On a two-fall lever hoist, the last link of the load chain hangs on a cross pin between two steel cheeks, and this is that pin; 6,000 are needed a year. The cheeks have reamed 12 mm holes, chamfered 0.5 mm at their outer ends, with inner faces 11 mm apart and outer faces 33 mm apart; the link is 10 mm thick and may be only 12 mm wide inside, and a rib on each outer face comes to within 11 mm of the hole's axis. It carries 30.9 kN at mid-span, 1.25 times that at proof and 4 times without parting, works outdoors, must come out for a chain change, and must never draw the cheeks together; an M10 washer 2 mm thick, an M10 castle nut with slots starting 8 mm up, and a 2.5 mm split pin retain it.

The link caps the diameter, so the shank is 11.9 mm and the strength has to come from the steel: 42CrMo4, hardened and tempered, then blackened. Double shear is 30,900 / (2 x 111) = 139 MPa. Bending is worse, and four times the load must be proved by a pull test.

The plain shank is 34 mm long against 33 mm of yoke. The washer therefore stops on the shoulder, 1 mm clear of the cheek, and the nut cannot squeeze the slot. The shoulder is narrow, so the nut goes on finger tight.

The head is a 16 mm hexagon, 18.5 mm over its corners, which turns clear of the rib. It is cold-headed, with a 0.3 mm fillet beneath. The M10 thread stops one pitch short of the shoulder, under the washer. The cross hole lies 11.8 mm past the shoulder, where the pin clears the floor of the nut's slots.

The part in CadQuery (millimetres):

```python
"""Anchor bolt."""

from math import cos, radians
import cadquery as cq

cheek_h = 16.5
bolt_af = 16
bolt_head_h = 6.5
bolt_chamfer = 0.8
bolt_d, bolt_fillet = 11.9, 0.3  # a link of 10 x 30 load chain (EN 818-7) is 12 or more wide inside
bolt_shank_l = 2 * cheek_h + 1  # its shoulder stands past the rear cheek and stops the washer, so the nut can't squeeze the chain slot
bolt_lead_in, bolt_root_r = 0.2, 0.4  # at the shoulder
bolt_thread_d = 10
bolt_point = 1
bolt_l = bolt_shank_l + 17
cross_hole_d, cross_hole_z = 2.5, -bolt_shank_l - 11.8  # for the split pin


def bolt_head_profile():
    """Half the section of the bolt's head, before its hexagon is trimmed."""
    corner = bolt_af / 2 / cos(radians(30))
    return [(corner, 0), (corner, bolt_head_h - bolt_chamfer), (corner - 2 * bolt_chamfer, bolt_head_h), (0, bolt_head_h)]


end = bolt_thread_d / 2
bolt = (
    cq.Workplane("XZ")
    .moveTo(0, -bolt_l)
    .lineTo(end - bolt_point, -bolt_l)
    .lineTo(end, bolt_point - bolt_l)
    .lineTo(end, -bolt_shank_l - bolt_root_r)
    .tangentArcPoint((bolt_root_r, bolt_root_r))
    .lineTo(bolt_d / 2 - bolt_lead_in, -bolt_shank_l)
    .lineTo(bolt_d / 2, bolt_lead_in - bolt_shank_l)
    .lineTo(bolt_d / 2, -bolt_fillet)
    .tangentArcPoint((bolt_fillet, bolt_fillet))
    .polyline(bolt_head_profile(), includeCurrent=True)
    .close()
    .revolve(360, (0, 0, 0), (0, 1, 0))
)

hexagon = (
    cq.Workplane("XY", origin=(0, 0, -bolt_l))
    .polygon(6, bolt_af / cos(radians(30)))
    .extrude(2 * bolt_l)
)
bolt = bolt.intersect(hexagon)

cross_hole = (
    cq.Workplane("XZ", origin=(0, bolt_af / 2, cross_hole_z))
    .circle(cross_hole_d / 2)
    .extrude(bolt_af)
)
result = bolt.cut(cross_hole)
```
